Cover for the power wiring at the lower left of a motor drive. An electrician takes it off downward by hand, without tools; it must not drop off by itself.

From the left rail's inner face (x), the housing's bottom (y) and the shelf behind (z):
- Rails at x 0 and 99.1, with inward ledges 1.6 wide and 2 thick, fronts at z 12.
- Left ledge: y 17 to 44.5 and 57.5 to 104.5. Right: 43 to 48, 62 to 78.5 and 91.5 to 104.5. The end at y 48 is square.
- The shelf and the right rail end at y 43. Below, the housing is open in front, with the edge of its bottom wall at z 0; a clear guard behind, which stays on when the cover is off, keeps fingers from the power terminals.
- Housing above: flush face at z 47, lower edge at y 117.7, sloping back to y 109.4 at z 12.
- Housing's left side: x -2.5. Its lower left corner is notched for a wall screw, up to x 12 and y 13. Right-hand neighbour: from x 104.6, only about 24 high near y 55, so a finger can reach in there.

IP20, flame retardant, 20,000 a year.

Ledges on both rails allow a cover that slides, so nothing has to be screwed. PC-ABS, flame retardant and moulded, gives shell, claws and latch in one piece.

The shell has 2.5 mm walls and follows the housing's sides and sloping seam with a 0.5 mm gap. 

Five claws, 2 mm thick, stand where the ledges are: at y 25, 71 and 97 on the left, 71 and 97 on the right. Their throats are 2.4 mm high for the 2 mm ledge, and the toes are bevelled to find their way in.

The latch is an arm 14 wide and 3 thick at y 55, hanging 34.6 mm from the face. Its lower edge rests on the square ledge end with 1 mm of bite. A 17 mm window in the right wall lets a finger press it free. With a modulus of 2300 MPa, that millimetre takes 3 x 2300 x 31.5 / 34.6³ = 5 N at the arm's tip; a finger presses nearer the root and needs more.

The model, in build123d:

```python
"""Power cover. X, Y and Z run as in the brief, but count from the housing's middle and the wall: the brief's zero is at (-87.1, -155, 143)."""

from functools import cache
from math import radians, tan
from build123d import *

HALF_W = 90
HALF_H = 155
REAR_D = 103
SHELF_D = 143
FACE_D = 190
WALL = 2.5
THIN = 2
DRAFT = 0.5
SEAM = 0.5
SNUG, CLOSE, PLAY, EASY = 0.05, 0.1, 0.2, 0.3  # clearances
FRONT_NOTCH = (75.3, 142, 4)
NOTCH_LEAN, CORNER_R, EDGE_R = 5, 2, 1
INSIDE_R = 1.8
ROOT_R = 0.8
FAR = 200
SHELF_H = (-112, 28)
BAY_X = 14.3
COVER_H, COVER_KNEE, COVER_FOOT, COVER_R, RAIL_D = -37.3, 184, -45.6, 3.5, 155
COVER_BOW = [(-70, FACE_D), (-112.5, FACE_D - 0.65), (-HALF_H, FACE_D - 2.6)]
POWER_RAILS, POWER_CLAWS, CLAW_W = (-87.1, 12), ((-58, -84, -130), (-58, -84)), 5
LEDGE = 1.6
CLAW_THROAT = LEDGE + 0.7
TOE_BEVEL = 1
LATCH_H, LATCH_W, LATCH_T, LATCH_BITE, LATCH_WINDOW = -100, 14, 3, 1, 17
CUT, KEEP = Mode.SUBTRACT, Mode.INTERSECT
ALL = (-FAR, FAR)


def lean(depth):
    """What the draft takes off a wall over that depth."""
    return abs(depth) * tan(radians(DRAFT))


def about(middle, size):
    return middle - size / 2, middle + size / 2


def grown(span, by):
    return span[0] - by, span[1] + by


def pad(xs, ys, zs, draft=0, r=0, mode=Mode.ADD):
    """A rectangle sketched at zs[0] and extruded to zs[1], narrowing by the draft."""
    with BuildSketch(Plane.XY.offset(zs[0])) as plan:
        with Locations((sum(xs) / 2, sum(ys) / 2)):
            Rectangle(abs(xs[1] - xs[0]), abs(ys[1] - ys[0]))
        if r:
            fillet(plan.vertices(), r)
    return extrude(plan.sketch, zs[1] - zs[0], taper=draft, mode=mode)


def side_profile(corners, xs, mode=Mode.ADD):
    """A polygon of (y, z) corners, extruded along X."""
    with BuildSketch(Plane.YZ.offset(xs[0])) as side:
        Polygon(*corners, align=None)
    return extrude(side.sketch, xs[1] - xs[0], mode=mode)


@cache
def outline(notch, inset, d):
    """The housing's cross-section: a rectangle whose corners are notched for the wall screws."""
    top, side, radius = notch
    slope = tan(radians(NOTCH_LEAN))
    root = (top + (HALF_H - side - HALF_W * slope) * slope) / (1 - slope**2)
    quarter = [(HALF_W, side), (root, side + (HALF_W - root) * slope), (top, HALF_H)]
    half = quarter + [(-x, h) for x, h in reversed(quarter)]
    with BuildSketch(Plane.XY.offset(d)) as plan:
        Polygon(*half, *[(-x, -h) for x, h in half], align=None)
        if inset:
            offset(amount=-inset, kind=Kind.INTERSECTION)
        fillet(plan.vertices().sort_by(lambda v: abs(v.X) + abs(v.Y))[:4], radius + inset)
        fillet([v for v in plan.vertices() if abs(v.X) > HALF_W - inset - SNUG or abs(v.Y) > HALF_H - inset - SNUG], INSIDE_R if inset else CORNER_R)
    return plan.sketch


def hull(inset, ds, hs=ALL):
    """The drafted body in front of the rear seam, between two depths."""
    with BuildPart() as part:
        extrude(outline(FRONT_NOTCH, inset, REAR_D), ds[1] - REAR_D, taper=DRAFT)
        pad(ALL, hs, (ds[0], FAR), mode=KEEP)
    return part.part


def brow(part, bow):
    """The edges between a cover's face and its side and bottom walls."""
    edges = part.faces().filter_by(lambda face: face.normal_at().Z > 0.9).edges()
    return [edge for edge in edges if edge not in edges.filter_by(Axis.X).filter_by_position(Axis.Y, bow[0][0] - 1, FAR)]


def bowed(bow, inset, xs):
    """A terminal cover's body, or the room in it: the hull under a face that bows back toward the bottom."""
    curve = [(h, d - inset) for h, d in bow]
    with BuildPart() as part:
        add(hull(inset, (SHELF_D + PLAY, FACE_D + 1)))
        with BuildSketch(Plane.YZ):
            with BuildLine():
                ThreePointArc(*curve)
                Polyline(curve[0], (0, curve[0][1]), (0, SHELF_D), (-HALF_H, SHELF_D), curve[2])
            make_face()
        extrude(amount=FAR, both=True, mode=KEEP)
        pad(grown(xs, -inset), ALL, (SHELF_D, FAR), DRAFT, mode=KEEP)
        if inset:
            fillet(brow(part, bow), ROOT_R)
    return part.part


def claws(rail, inward, heights, face, rail_d):
    """Ribs inside a cover whose toes run under the ledge of a rail. Their bevelled tips guide it on the wall, so that no throat drops into a gap of the ledge."""
    for h in heights:
        pad((rail - inward, rail + inward * CLAW_W), about(h, THIN), (face(h), rail_d - 2 * THIN - PLAY), DRAFT)
        pad((rail - 2 * inward, rail + inward * CLAW_THROAT), about(h, 2 * THIN), (rail_d - THIN - PLAY, rail_d + PLAY), mode=CUT)
        pad((rail - 2 * inward, rail + inward * EASY), about(h, 2 * THIN), (SHELF_D, rail_d), mode=CUT)
    with BuildSketch(Plane.XY.offset(rail_d)) as bevels:
        with Locations(*[(rail + inward * EASY, edge) for h in heights for edge in about(h, THIN)]):
            Rectangle(TOE_BEVEL, TOE_BEVEL, rotation=45)
    extrude(bevels.sketch, SHELF_D - rail_d, mode=CUT)


def cover_seam(gap):
    """Side view of the power cover's seam, lowered by the gap for the cover's own edge."""
    return [(COVER_H - gap + (-PLAY if gap else PLAY), FAR), (COVER_H - gap, COVER_KNEE), (COVER_FOOT - gap, RAIL_D)]


xs = (-FAR, BAY_X + lean(FACE_D - SHELF_D))
left, right = POWER_RAILS
ceiling = FACE_D - WALL + CLOSE
with BuildPart() as part:
    add(bowed(COVER_BOW, 0, xs))
    fillet(part.edges().sort_by_distance((BAY_X, -HALF_H, (SHELF_D + FACE_D) / 2))[0], COVER_R)
    fillet(brow(part, COVER_BOW), EDGE_R)
    add(bowed(COVER_BOW, WALL, xs), mode=CUT)
    side_profile(cover_seam(SEAM) + [(COVER_FOOT - SEAM, 0), (FAR, 0), (FAR, FAR)], ALL, CUT)
    pad((-FAR, left + EASY), ALL, (SHELF_D, RAIL_D + PLAY), DRAFT, mode=CUT)
    pad(ALL, (SHELF_H[0] - SEAM / 2, FAR), (SHELF_D, RAIL_D + PLAY), DRAFT, mode=CUT)
    claws(left, 1, POWER_CLAWS[0], lambda h: ceiling, RAIL_D)
    claws(right, -1, POWER_CLAWS[1], lambda h: ceiling, RAIL_D)
    # latch arm, pressed through a window in the right wall
    pad((right - 1, FAR), about(LATCH_H, LATCH_WINDOW), (RAIL_D, FACE_D - WALL), DRAFT, mode=CUT)
    outer = right - LEDGE + LATCH_BITE + lean(ceiling - RAIL_D)
    pad((outer - LATCH_T, outer), about(LATCH_H, LATCH_W), (ceiling, RAIL_D - THIN), DRAFT)

result = part.part
```
